Six soft mounts carry a camera deck above a multirotor's frame and keep rotor vibration, about 160 Hz in hover, out of the picture. This piece is the lower half of one mount.

- Below it is the flat frame. Above it is the deck, 3 mm thick with a 9 mm hole. The gap between them is 8 mm when assembled.
- A metal tube, 5.5 mm outside, runs up through the middle and must not touch the deck.
- A separate soft ring rests on the deck's top face round the same tube.
- The most heavily loaded mount carries 9 N at rest and 28 N in a pull-up.
- Outdoors up to 40 °C.
- 900 a year.

Silicone of about Shore A 15 is soft enough for so light a load and keeps its softness in heat and cold. The body is 15 mm across with a 5.5 mm bore. Between its hole and the rounded rim, the deck rests on at least 69 mm², so the 28 N load adds at most 0.4 MPa.

It is 9.2 mm high when free. Squeezed to 8 mm, it stays 13% compressed, so it does not rattle when the deck lifts. A 9 mm neck rises into the deck's hole, centres the deck and puts 1.75 mm of silicone between it and the metal tube. The neck is 2 mm high in a 3 mm deck, so the upper ring bears on the deck and not on the neck.

The step rules out cutting from sheet. The piece is pressed in a mould that parts round its middle, and the rims are rounded by 1 mm.

The part in CadQuery (millimetres):

```python
"""Thick grommet."""

import cadquery as cq

PLATE = 3
GROMMET_D = 15
GROMMET_NECK = 9
SLEEVE_D = 5.5
THICK_FREE = 9.2

grommet = (
    cq.Workplane("XY")
    .circle(GROMMET_D / 2)
    .extrude(THICK_FREE)
    .edges("%CIRCLE")
    .fillet(1)
    .faces(">Z")
    .workplane()
    .circle(GROMMET_NECK / 2)
    .extrude(PLATE - 1)
    .faces(">Z")
    .edges()
    .fillet(0.5)
    .faces(">Z")
    .workplane()
    .hole(SLEEVE_D)
)

result = grommet
```
